- Half of the joint between a drone's landing leg and its skid. An aircraft has four such joints, so 24,000 halves are needed a year.
- Datum: where the two tube axes cross, at 90 degrees.
- Both tubes are 20 mm across, of thin aluminium. The skid runs through; the leg begins 10 mm from the datum.
- The leg has a 3.4 mm hole, 36 mm from the datum, square to the plane of both tubes.
- A foam sleeve on the skid begins 28 mm from the datum, on one side.
- The ground is 18 mm below the skid's axis; the leg leans 23 degrees.
- A hard landing brings 272 N up into the joint. The skid must neither turn nor slide.
- Mud, water and fertiliser.

The joint must grip tubes whose diameter varies a little, so the halves may not meet. Each half stops 0.3 mm short of the middle plane, and the screws pull the beds onto the tubes across the 0.6 mm gap.

The skid's bed is 48 mm long in all, 24 mm each way, which stays clear of the foam. The leg's arm reaches 46 mm up, past the bolt hole. Walls are 3 mm, so the skid's shell is 13 mm in radius and stays off the ground.

One ear has a clearance hole and the other a boss for a 2.9 mm tapping screw, 17.5 mm either side of the leg. Turned round, the same piece is its own partner, so one mould makes both halves. An M3 through bolt, on a small flat, keeps the leg from pulling out.

Without a bolt of its own, the skid isn't held surely. Both screws sit 19 mm from its axis, over the leg, and there is none on its other side. If the leg is 0.1 mm thicker than the skid, the halves rest on the leg, and until they bend, 0.05 mm stays open on each side of the skid, which can then turn and slide. So a second M3 through bolt, on the same 8 mm flat as the leg's, crosses the skid at the datum. It pulls the halves onto the skid, and should they still slip, it stops the skid within the holes' play, about 0.4 mm. As the leg leans, so does the bolt, but its lower end stays higher than the shell's underside. The skid's designer is asked for a 3.4 mm hole right through the skid at each joint, square to the plane of both tubes.

PA6-GF30 is moulded between two plates. The core forms both beds, and every hole lies in the opening direction, so nothing is drilled.

The model, in build123d:

```python
"""Skid tee."""

import math
from build123d import *

DRAFT = 1  # degrees, on moulded walls
TAPPING_PILOT, TAPPING_CLEAR = 2.3, 3.2  # for 2.9 mm tapping screws
M3_CLEAR = 3.4
LEG_D = 20
TEE_D, TEE_RUN, TEE_STEM, TEE_GAP, TEE_EAR, TEE_BOSS, TEE_GRIP = 26, 24, 46, 0.3, 3.2, 7.5, 0.02
SKID_TEE_SCREWS, TEE_CROSS_BOLT, TEE_FLATS = [(-17.5, 19), (17.5, 19)], 36, 24.4


def tan(degrees):
    return math.tan(math.radians(degrees))


def polar(radius, degrees):
    return radius * math.cos(math.radians(degrees)), radius * math.sin(math.radians(degrees))


def post(places, z0, z1, d, lean=DRAFT, mode=Mode.ADD):
    """Round bosses or holes in the part being built, d across at z0 and narrowing toward z1."""
    high, feet = abs(z1 - z0), [Plane((x, y, z0), z_dir=(0, 0, z1 - z0)) for x, y in places]
    add([Solid.make_cone(d / 2, d / 2 - high * tan(lean), high, foot) if lean else Solid.make_cylinder(d / 2, high, foot) for foot in feet], mode=mode)


def bore(places, z0, z1, d, lean=0):
    post(places, z0, z1, d, lean, Mode.SUBTRACT)


def cross_hole(start, way, d, depth):
    add(Solid.make_cylinder(d / 2, depth, Plane(start, z_dir=way)), mode=Mode.SUBTRACT)


def tee_shell(d, start, end):
    """Half a sleeve along X with drafted ends."""
    with BuildPart() as shell:
        add(Solid.make_cylinder(d / 2, end - start, Plane.YZ.offset(start)))
        with BuildSketch(Plane.XY.offset(TEE_GAP)):
            with Locations(((start + end) / 2, 0)):
                Rectangle(end - start, d + 4)
        extrude(amount=d, taper=DRAFT, mode=Mode.INTERSECT)
    return shell.part


def tee_half(angle, stem_d, heads, bosses):
    """Half of a split tee: the run lies along X, the stem at angle to it. Tapping screws draw two halves together across a gap."""
    with BuildPart() as half:
        add(tee_shell(TEE_D, -TEE_RUN, TEE_RUN))
        add(Rot(0, 0, angle) * tee_shell(stem_d + TEE_D - LEG_D, 0, TEE_STEM))
        with BuildSketch(Plane.XY.offset(TEE_GAP)):
            for x, y in heads + bosses:  # each ear runs into the nearer sleeve
                toward = angle if y > 0 else 0
                across = Vector(x, y).rotate(Axis.Z, -toward).Y
                with Locations(Location((x, y), (0, 0, toward))):
                    with Locations((0, -math.copysign(4, across))):
                        RectangleRounded(14, 18, 4.5)
        extrude(amount=TEE_EAR, taper=DRAFT)
        cross_hole((-TEE_RUN - 1, 0, 0), (1, 0, 0), LEG_D - TEE_GRIP, 2 * TEE_RUN + 2)
        cross_hole((0, 0, 0), polar(1, angle), stem_d - TEE_GRIP, TEE_STEM + 1)
        if heads:
            bore(heads, 0, TEE_GAP + TEE_EAR, TAPPING_CLEAR)
        if bosses:
            post(bosses, TEE_GAP + TEE_EAR, TEE_BOSS, 6.6)
            bore(bosses, 0, TEE_BOSS, TAPPING_PILOT)
    return half.part


with BuildPart() as half:
    add(tee_half(90, LEG_D, SKID_TEE_SCREWS[:1], SKID_TEE_SCREWS[1:]))
    bolts = [(0, 0), (0, TEE_CROSS_BOLT)]  # through the skid, and through the leg
    bore(bolts, 0, TEE_D, M3_CLEAR)
    bore(bolts, TEE_D / 2, TEE_FLATS / 2, 8, 5)

result = half.part
```
